A palletizer's 350 mm square column is welded on this part, which bolts to a slewing ring. Positions are (x, y) from the slew axis.

- Ring: 570 mm outside, 478 bore, 18 M14 threads, 30 deep, on 520 mm, the first at 10°. Bolts are 45 mm long.
- A key must reach the fixed ring's screws, on 430 mm, from above. The column turns 165° each way.
- Gearbox: an adjusting ring with a 139.8 × 19 mm body at (-141.5, -56.1). Four M10 screws on 165 mm around (-141.1, -57.0), the first at 202°. The pinion meshes with the slewing ring.
- Cable gland, 60 mm, at (-14, -12), with two M5 on 88 mm at 110°.
- Stop pin, 30 mm shank, at (90, 0).
- Two 20 mm rods at (80, ±140).
- Two M10 buffers at (246, ±98).
- M12 × 1 switch at (0, -90). An M8 × 1 nipple must grease the teeth at (0, 192).
- M6 earth screw.
- Tilt 3.5 kNm at rest, torque 3 kNm.

It is a 570 mm disc of 25 mm S355, laser-cut and welded to the column. The weldment is then stress relieved before any fit is cut.

A spigot of 477.9 mm, 3 mm high, centres it in the slewing ring. That leaves 22 mm at the rim, so each 45 mm bolt has 23 mm in the ring's thread. Spigot and gearbox seat are milled in one set-up, because the distance between them sets the tooth play. The seat is 140 mm, which lets the adjusting ring turn. The gearbox's screw hole at 202° is blind, as a through hole would break 0.8 mm out of the spigot's side and leave a burr on the fit. Its M10 × 35 screw passes 18 mm of gearbox flange and adjusting ring, and so reaches 17 mm into this part. The thread is 18 mm deep, and the drill's full width stops at 21 mm, 1 mm above the spigot. Only the drill's point goes deeper, and leaves a floor of 1.4 mm. The thread is finished with a bottoming tap, which has 3 mm for its lead.

Two 22 mm holes on the 430 mm circle, at 70° and 110°, admit a key. As the column turns, each fixed screw passes under one of them.

The rods stand in 20.2 mm holes with a countersunk lead-in. The stop pin's hole is 30.5 mm, for welding. Grease drops through a 7 mm hole right above the teeth.

The model, in OpenSCAD:

```openscad
// Column flange.

$fn = 96;
EPS = 0.01;

PITCH = [[3, 0.5], [4, 0.7], [5, 0.8], [6, 1], [8, 1.25], [10, 1.5], [12, 1.75], [14, 2]];
TAP_DRILL = [[3, 2.5], [4, 3.3], [5, 4.2], [6, 5], [8, 6.8], [10, 8.5], [12, 10.2], [14, 12]];
CLEAR = [[3, 3.4], [4, 4.5], [5, 5.5], [6, 6.6], [8, 9], [10, 11], [12, 13.5], [14, 15.5]];
BLIND = [[4, 10], [5, 12], [6, 14], [8, 17], [10, 24], [12, 22]];  // depth of blind threads
LEAD_IN = 0.5;
BOND_AT = [40, -55];
RING_D = 570;
RING_BOLTS = 18;
RING_BOLT = 14;
OUTER_CIRCLE = 520;
RACE_D = 472;
INNER_CIRCLE = 430;
MODULE = 4;
RING_TEETH = 96;
PINION_TEETH = 20;
BACKLASH = 0.16;
RING_BACKLASH = 0.04;
MESH_PLAY = 0.04;  // what the eccentric ring leaves of both backlashes, at the ring's marked high tooth
DRIVE_R = MODULE * (RING_TEETH - PINION_TEETH) / 2
    + (BACKLASH + RING_BACKLASH - MESH_PLAY) / (2 * tan(20));
DRIVE_ANGLE = 202;
BOX_CIRCLE = 165;
BOX_BLIND = [18, 21];  // depths of thread and drill for the gearbox's outermost screw, which stands over the spigot's edge
ECCENTRIC = 1;
ECCENTRIC_SEAT = [140, 19];
KEYHOLE_D = 22;
KEYHOLE_ANGLES = [70, 110];  // a key reaches every bolt of the inner ring as the column turns
BUFFER_AT = [246, 98];
FLANGE_T = 25;
FLANGE_SPIGOT = 3;
SPIGOT_D = RACE_D + 6;
FLANGE_PILOT = SPIGOT_D - 0.1;
STOP_R = 90;
STOP_SHANK = [30, 22];
LOOM_AT = [-14, -12];
LOOM_D = 60;
LOOM_EARS = 88;
LOOM_EAR_ANGLE = 110;
ROLLER_X = 140;
LEAF_R = 60;
WEIGHT_X = ROLLER_X - LEAF_R;
ROD_HOLE = 20.2;
ROD_Y = 140;
NIPPLE_BORE = 7;
NIPPLE_DEPTH = 10;

function polar(r, angle) = [r * cos(angle), r * sin(angle)];

function bolt_circle(d, count, start = 0) =
    [for (k = [0 : count - 1]) polar(d / 2, start + 360 * k / count)];

function drill_depth(d) = lookup(d, BLIND) + round(3 * lookup(d, PITCH));

DRIVE_AT = polar(DRIVE_R, DRIVE_ANGLE);
ECCENTRIC_AT = DRIVE_AT - polar(ECCENTRIC, DRIVE_ANGLE + 90);
BOX_SCREWS = [for (p = bolt_circle(BOX_CIRCLE, 4, DRIVE_ANGLE)) DRIVE_AT + p];
OUTER_BOLTS = bolt_circle(OUTER_CIRCLE, RING_BOLTS, 180 / RING_BOLTS);
ROD_AT = [for (s = [-1, 1]) [WEIGHT_X, s * ROD_Y]];
BUFFERS = [for (s = [-1, 1]) [BUFFER_AT[0], s * BUFFER_AT[1]]];
KEYHOLES = [for (a = KEYHOLE_ANGLES) polar(INNER_CIRCLE / 2, a)];
HOME_AT = [0, -STOP_R];  // the home switch passes over its target, on the pedestal, at -90 degrees
MESH_NIPPLE_AT = [0, MODULE * RING_TEETH / 2];
STOP_PIN_HOLE = STOP_SHANK[0] + 0.5;
LOOM_SCREWS = [for (p = bolt_circle(LOOM_EARS, 2, LOOM_EAR_ANGLE)) LOOM_AT + p];

// A through hole at each of the points.
module holes(points, d) {
    for (p = points)
        translate([p[0], p[1], -EPS])
            cylinder(h = FLANGE_T + 2 * EPS, d = d);
}

// A blind thread below the flange's top, with its tap drill's run-out and point.
module tapped_hole(at, d, thread, depth) {
    core = lookup(d, TAP_DRILL) / 2;
    translate([at[0], at[1], FLANGE_T])
        rotate_extrude()
            polygon([
                [0, EPS], [d / 2, EPS], [d / 2, -thread], [core, -thread],
                [core, -depth], [0, -depth - core / tan(59)]
            ]);
}

module blank() {
    rim = FLANGE_PILOT / 2;
    rotate_extrude($fn = 360)
        polygon([
            [0, 0], [rim - LEAD_IN, 0], [rim, LEAD_IN], [rim, FLANGE_SPIGOT],
            [RING_D / 2, FLANGE_SPIGOT], [RING_D / 2, FLANGE_T], [0, FLANGE_T]
        ]);
}

module flange() {
    difference() {
        blank();

        holes(OUTER_BOLTS, lookup(RING_BOLT, CLEAR));

        // seat of the eccentric ring
        holes([ECCENTRIC_AT], ECCENTRIC_SEAT[0], $fn = 192);

        holes([for (i = [1 : 3]) BOX_SCREWS[i]], 10);
        holes(BUFFERS, 10);

        // blind, to keep the spigot's side whole
        tapped_hole(BOX_SCREWS[0], 10, BOX_BLIND[0], BOX_BLIND[1]);

        // all cables rise through here
        holes([LOOM_AT], LOOM_D);

        // the counterweight's rods stand in here
        holes(ROD_AT, ROD_HOLE);
        for (p = ROD_AT)
            translate([p[0], p[1], FLANGE_T - 2 * LEAD_IN])
                cylinder(h = 2 * LEAD_IN + EPS, r1 = ROD_HOLE / 2, r2 = ROD_HOLE / 2 + 2 * LEAD_IN + EPS);

        for (p = LOOM_SCREWS)
            tapped_hole(p, 5, lookup(5, BLIND), drill_depth(5));

        // the stop pin is welded in here
        holes([[STOP_R, 0]], STOP_PIN_HOLE);

        // M12 x 1 for the home switch
        holes([HOME_AT], 12);

        // grease falls on the ring's teeth
        holes([MESH_NIPPLE_AT], NIPPLE_BORE);
        translate([MESH_NIPPLE_AT[0], MESH_NIPPLE_AT[1], FLANGE_T - NIPPLE_DEPTH])
            cylinder(h = NIPPLE_DEPTH + EPS, d = 8);

        holes(KEYHOLES, KEYHOLE_D);
        holes([BOND_AT], 6);
    }
}

flange();
```
